- Paper 686 mm wide is drawn up a narrowing chute. This part stands in the middle, and both edges of the paper turn in round it to make two hollow pillows.
- Datum: centreline, at the height of the two lower support posts.
- Three 12 mm mild steel posts, welded to it, hold it from the front: two at ±127 mm, height 0, and one on the centreline, 688.5 mm up. Their ends lie in one plane.
- The chute inside is about 710 mm wide at the lower posts, stays so for 60 mm, then narrows steadily to about 280 mm at the top post.
- Paper slides over it at 0.3 m/s and must not snag or tear.
- It comes out with the chute's cover, so it should be light.
- 400 needed yearly.

Paper only needs an edge to turn round, so an open frame does the job with little weight. I bend it from 8 mm mild steel rod, whose round section can't cut the sheet, and zinc-plate it once the posts are welded on.

The frame follows the chute: 480 mm wide at the bottom and 90 mm at the top, measured on the rod's centreline, over a height of 688.5 mm. That leaves roughly 90 to 130 mm on each side for the paper that is turning in. The bottom and top bars run straight past the posts, so all three posts meet the rod squarely.

All four corners have a 20 mm radius, which suits the bender and gives the paper no point to catch on. The rod's ends meet in the middle of the bottom bar, where they are butt-welded and dressed smooth. A closed frame leaves no free end in the paper's way.

The model, in FreeCAD:

```python
"""Former, seen from the front with y up.

The origin is on the centreline, 60 mm above the two lower posts.
The rod's ends are drawn 1 mm apart; the weld fills this gap.
"""

import math

import FreeCAD as App
import Part
from FreeCAD import Vector

PULL_Z = 539
PULL_SPAN = 179
FORMER_D, FORMER_R, FORMER_BASE, FORMER_NOSE, FORMER_LOW = 8, 20, 240, 45, -60
FORMER_HIGH = PULL_Z + PULL_SPAN / 2


def both_sides(half):
    return [*half, *((-x, y) for x, y in reversed(half))]


FORMER_PATH = [Vector(x, y, 0) for x, y in both_sides([(0.5, FORMER_LOW), (FORMER_BASE, FORMER_LOW), (FORMER_NOSE, FORMER_HIGH)])]


def fillet_polyline(path, radius):
    """An open polyline with its inner corners rounded."""
    edges = []
    last = path[0]
    for before, corner, after in zip(path, path[1:], path[2:]):
        back = (before - corner).normalize()
        ahead = (after - corner).normalize()
        half_angle = back.getAngle(ahead) / 2
        setback = radius / math.tan(half_angle)
        start = corner + back * setback
        end = corner + ahead * setback
        middle = corner + (back + ahead).normalize() * (radius / math.sin(half_angle) - radius)
        edges.append(Part.LineSegment(last, start).toShape())
        edges.append(Part.Arc(start, middle, end).toShape())
        last = end
    edges.append(Part.LineSegment(last, path[-1]).toShape())
    return Part.Wire(edges)


profile = Part.Wire(Part.makeCircle(FORMER_D / 2, FORMER_PATH[0], Vector(1, 0, 0)))
result = fillet_polyline(FORMER_PATH, FORMER_R).makePipeShell([profile], True, False)
Part.show(result)
```
